Design the piece that seats a 4,500 rpm centrifuge rotor on its motor. Heights are from the foot of the motor's cone.

1. The cone is 22 mm at its foot, tapers 1:5 and ends at 23 mm, with an M8 thread in its end. Users lower the rotor without seeing it.
2. The rotor's yoke lies at 37 mm. It has a 24 mm H6 recess and four M5 threads, 12 mm deep, at x ±10, y ±18.
3. An M8 tie-down screw pulls down with 3.1 kN through an 18 mm collar, at 40 mm.
4. A 66 mm ring, 4 mm thick, hangs underneath on two M3x10 screws at x 0, y ±22.
5. Braking needs 1.4 N m.
6. Swinging plates: above 6 mm, stay within 25 mm of the plane x = 0; below that, within a radius of 40 mm.

It is washed and autoclaved. Yearly need: 300.

Running true decides the process. The taper and the spigot are turned in one chucking from 7075-T6 bar, so they share an axis. The spigot is 23.99 mm, h6, which leaves at least 0.01 mm in the recess.

The bore follows the 1:5 cone and is 25 mm deep, so the shaft's end stays 2 mm clear and the taper seats first. Its lowest 4 mm open into a 45 degree funnel that finds the shaft. With 3.1 kN of pull, a friction of 0.1 and a mean radius of 9.65 mm, the taper holds about 15 N m, ten times the braking torque.

A 9 mm hole passes the screw, and the spigot's end is the collar's seat. Counterbores 17 mm deep sink the M5 heads and let M5x30 screws reach 10 mm into the yoke. Flats at x ±19.5 keep the body clear of the plates; the bottom 6 mm stay round, at 66 mm, to back the ring.

CAD program (build123d, mm):

```python
"""Hub."""

from math import radians, tan
from build123d import *

BREAK = 0.5
DRILL_POINT = 140
RING_SCREWS = [(0, -22), (0, 22)]
HUB_D, HUB_H, HUB_FOOT = 66, 37, 6
SPIGOT_D, SPIGOT_H, SPIGOT_PLAY = 24, 3, 0.01
CONE_D, CONE_TOP_D, CONE_H = 22, 17, 25  # seat for the motor's 1:5 cone
CONE_LEAD = 4  # a 45 degree funnel finds the shaft's end
CONE_MOUTH = CONE_D - (CONE_D - CONE_TOP_D) * CONE_LEAD / CONE_H
HUB_SCREWS = [(x, y) for x in (-10, 10) for y in (-18, 18)]
M5_CLEAR, M5_BORE, M5_BORE_DEPTH, M8_CLEAR = 5.5, 10, 17, 9
BRIDGE_W = 39
M3_CORE, M3_THREAD, M3_DRILLED = 2.5, 7, 9


def point_length(d):
    return d / 2 / tan(radians(DRILL_POINT / 2))


def turned(profile):
    """A solid of revolution about z, from its (radius, z) corners."""
    with BuildPart() as part:
        with BuildSketch(Plane.XZ):
            Polygon(*profile, align=None)
        revolve(axis=Axis.Z)
    return part.part


def tapped_hole(d, core, thread, drilled):
    """The room of a blind tapped hole, from z = 0 downward."""
    return turned([(0, 0), (0, -drilled - point_length(core)), (core / 2, -drilled),
                   (core / 2, -thread), (d / 2, -thread), (d / 2, 0)])


r, spigot, top = HUB_D / 2, (SPIGOT_D - SPIGOT_PLAY) / 2, HUB_H + SPIGOT_H
blank = turned([(CONE_MOUTH / 2 + CONE_LEAD, 0), (r, 0), (r, HUB_H), (spigot, HUB_H), (spigot, top - BREAK), (spigot - BREAK, top),
                (M8_CLEAR / 2, top), (M8_CLEAR / 2, CONE_H), (CONE_TOP_D / 2, CONE_H), (CONE_MOUTH / 2, CONE_LEAD)])
thread = tapped_hole(3, M3_CORE, M3_THREAD, M3_DRILLED)
with BuildPart() as hub:
    add(blank)
    with BuildSketch(Plane.XY.offset(HUB_FOOT)):  # flats, clear of the swinging plates
        with GridLocations(BRIDGE_W + HUB_D, 0, 2, 1):
            Rectangle(HUB_D, HUB_D)
    extrude(amount=HUB_H, mode=Mode.SUBTRACT)
    with Locations(Plane.XY.rotated((180, 0, 0))):
        with Locations(*HUB_SCREWS):
            CounterBoreHole(M5_CLEAR / 2, M5_BORE / 2, M5_BORE_DEPTH)
        with Locations(*RING_SCREWS):
            add(thread, mode=Mode.SUBTRACT)

result = hub.part
```
